The laminated core of a power transformer is insulated from its steel clamps. It needs one connection to earth, and only one, since a second could close a current loop. This part makes it; 300 are needed a year.

- Datum: the axis of an M8 earth bolt, at the underside of a clamp's flange. The core's underside is level with it.
- The bolt comes up from below, with a head 13 mm across flats. A 1.6 mm washer lies between this part and the flange.
- The core's outermost bundle of sheets ends 39.5 mm from the axis. Something no thicker than one 0.3 mm sheet can be laid upright behind it before the core is clamped.
- The part mustn't touch the sheets' lower edges, which would short them together.
- Current: about 3 mA in a 3 kV, 50 Hz test, for an estimated 3 nF between winding and core.
- It is varnished and baked with the transformer.

Only milliamps flow here (314 × 3 nF × 3 kV = 2.8 mA), so the joints decide the sizes and the current doesn't. The strip is 0.3 mm copper foil, as thick as one core sheet, so the bundles close on it when the core is clamped. It is cut flat, bent once to an L and tinned, which keeps the contact faces from oxidising.

The upright leg goes 30 mm into the core. At 20 mm wide, it has 600 mm² gripped on each side.

The level leg runs out to the bolt, 1.6 mm below the core, because the washer holds it down by that much. It therefore passes under the outermost bundle without touching the sheets' edges. The upright leg is longer by the same 1.6 mm.

The bolt hole is 9 mm, which leaves 5.5 mm of foil on each side. The 13 mm head covers the hole and bears on the foil all round it.

The model, in FreeCAD:

```python
"""Core earth strip. The core's only earth: from between two books of the lower yoke to the earth bolt.

The origin is on the bolt's axis at the strip's underside, 1.9 mm below the underside of the clamp's flange.
"""

import math

import FreeCAD as App
import Part
from FreeCAD import Vector

CLEAR = {3: 3.2, 4: 4.5, 5: 5.5, 6: 6.6, 8: 9, 10: 11, 12: 13.5}  # clearance holes
STACK = 140
BOOK = 2.5
LINER = 2
CLAMP_Y = STACK / 2 + LINER
FLANGE_HOLE = 35
EARTH_STRIP = (20, 30)
FOIL = 0.3
EARTH_STRIP_Y = STACK / 2 - BOOK - FOIL / 2
BOLT_Y = CLAMP_Y + FLANGE_HOLE


def bent(t, start, corner, end, x):
    """Section at x of a sheet of thickness t, lying on z = 0 from y = start to corner, then bent up to z = end."""
    radius = 1.5 * t
    cy, cz = corner + radius, t / 2 + radius  # centre of the bend
    inner, outer = radius - t / 2, radius + t / 2
    s = math.sqrt(0.5)

    a = Vector(x, start, 0)
    b = Vector(x, cy, cz - outer)
    c = Vector(x, cy - outer, cz)
    d = Vector(x, cy - outer, end)
    e = Vector(x, cy - inner, end)
    f = Vector(x, cy - inner, cz)
    g = Vector(x, cy, cz - inner)
    h = Vector(x, start, t)
    edges = [
        Part.LineSegment(a, b),
        Part.Arc(b, Vector(x, cy - outer * s, cz - outer * s), c),
        Part.LineSegment(c, d),
        Part.LineSegment(d, e),
        Part.LineSegment(e, f),
        Part.Arc(f, Vector(x, cy - inner * s, cz - inner * s), g),
        Part.LineSegment(g, h),
        Part.LineSegment(h, a),
    ]
    return Part.Face(Part.Wire([edge.toShape() for edge in edges]))


WASHER = {8: (8.4, 16, 1.6), 12: (13, 24, 2.5)}

width, depth = EARTH_STRIP
y = EARTH_STRIP_Y - BOLT_Y
section = bent(FOIL, width / 2, y, FOIL + WASHER[8][2] + depth, -width / 2)
strip = section.extrude(Vector(width, 0, 0))
strip = strip.cut(Part.makeCylinder(CLEAR[8] / 2, FOIL + 2, Vector(0, 0, -1)))

result = strip
Part.show(result)
```
